The base carries a 26 kg liquid handler on 700 x 650 mm of bench. Measure from the middle of the deck's top, x to the right and y to the rear.

- Two uprights stand on it, each with three M5 threads in its foot: x ±278.5, y 120, 182 and 244. Piercing lifts the arm with 44 N, up to 430 mm in front of the middle threads.
- A drip pan, 432 x 344 mm, lies centred on (76, -94) and lifts out by hand. Four 7.8 mm spigots reach 5 mm below it, at x -96 and 248, y -193 and 24. They must locate it to about 0.3 mm.
- Legs 22.2 mm across, tapped M5, stand beneath at (±273, ±220) and end 40 mm below the deck's top.
- The pump takes M5 screws at (-198, 119) and (-198, 232).

Solvent drips on it, and it is wiped with 70% ethanol. We need 400 a year.

The pan sets the deck's size. It reaches 292 mm to the right and 266 mm forward, so the deck is 584 x 536 mm.

I fold it from 2.66 mm steel sheet, which is three times as stiff as aluminium of that thickness and takes welded studs for the legs, so no screw heads show on top. Piercing pulls an upright's front screw with about 44 x 430 / 124 = 153 N. A 40 mm skirt on all four sides stiffens the sheet and ends level with the legs.

The bends have an inside radius of one thickness. Reliefs of 5.8 mm keep them from meeting, and the skirt's corners stay open for a weld, which is dressed before powder coating.

Only the rear spigots locate the pan: one in an 8.1 mm hole, the other in a slot 1 mm longer, which absorbs errors in their spacing. The front holes are 9.1 mm and merely clear. Uprights and pump get 5.5 mm holes.

The part in CadQuery (millimetres):

```python
"""Base."""

import cadquery as cq

CLEARANCE = {3: 3.4, 4: 4.5, 5: 5.5}
SEAM = 0.25
BASE_W, BASE_D, BASE_H, BASE_T = 584, 536, 40, 2.66
PUMP_HOLES = [(-198, 119), (-198, 232)]
HOUSING_Y = 384 - BASE_D / 2
INSIDE, UPRIGHT_T = 269, 19
UPRIGHT_SCREWS = [(s * (INSIDE + UPRIGHT_T / 2), HOUSING_Y + y) for s in (-1, 1) for y in (4, 66, 128)]
TRAY = (76, -94, 0)
STUDS = [(x, y) for x in (-172, 172) for y in (-99, 118)]
STUD_PLAY = 1
SPIGOT_D = 7.8
SPIGOT_PLAY = 0.3


def relief(t):
    return 2 * t + 0.5


def tray(w, d, h, t):
    """A floor on z = 0 with four walls folded up; the corners are relieved, and stand open for a weld."""
    outside = (
        cq.Workplane("XY")
        .box(w, d, h, centered=(True, True, False))
        .faces("<Z").edges().fillet(2 * t)
    )
    inside = (
        cq.Workplane("XY", origin=(0, 0, t))
        .box(w - 2 * t, d - 2 * t, h - t, centered=(True, True, False))
        .faces("<Z").edges().fillet(t)
    )
    corners = cq.Workplane("XY").rarray(w, d, 2, 2)
    reliefs = corners.rect(2 * relief(t), 2 * relief(t)).extrude(relief(t))
    gaps = corners.rect(2 * (t + SEAM), 2 * (t + SEAM)).extrude(h)
    return outside.cut(inside).cut(reliefs).cut(gaps)


def stud_holes(part, origin, d, t):
    """A hole and a slot at the rear locate on the studs; the front holes are loose."""
    top = cq.Workplane("XY", origin=origin)
    hole = top.pushPoints([STUDS[1]]).circle(d / 2).extrude(-t)
    slot = top.pushPoints([STUDS[3]]).slot2D(STUD_PLAY + d, d).extrude(-t)
    loose = top.pushPoints(STUDS[::2]).circle((d + STUD_PLAY) / 2).extrude(-t)
    return part.cut(hole).cut(slot).cut(loose)


base = tray(BASE_W, BASE_D, BASE_H, BASE_T).rotate((0, 0, 0), (1, 0, 0), 180)
base = base.cut(cq.Workplane("XY").pushPoints(PUMP_HOLES).circle(5.5 / 2).extrude(-BASE_T))
base = base.cut(cq.Workplane("XY").pushPoints(UPRIGHT_SCREWS).circle(CLEARANCE[5] / 2).extrude(-BASE_T))
base = stud_holes(base, TRAY, SPIGOT_D + SPIGOT_PLAY, BASE_T)

result = base
```
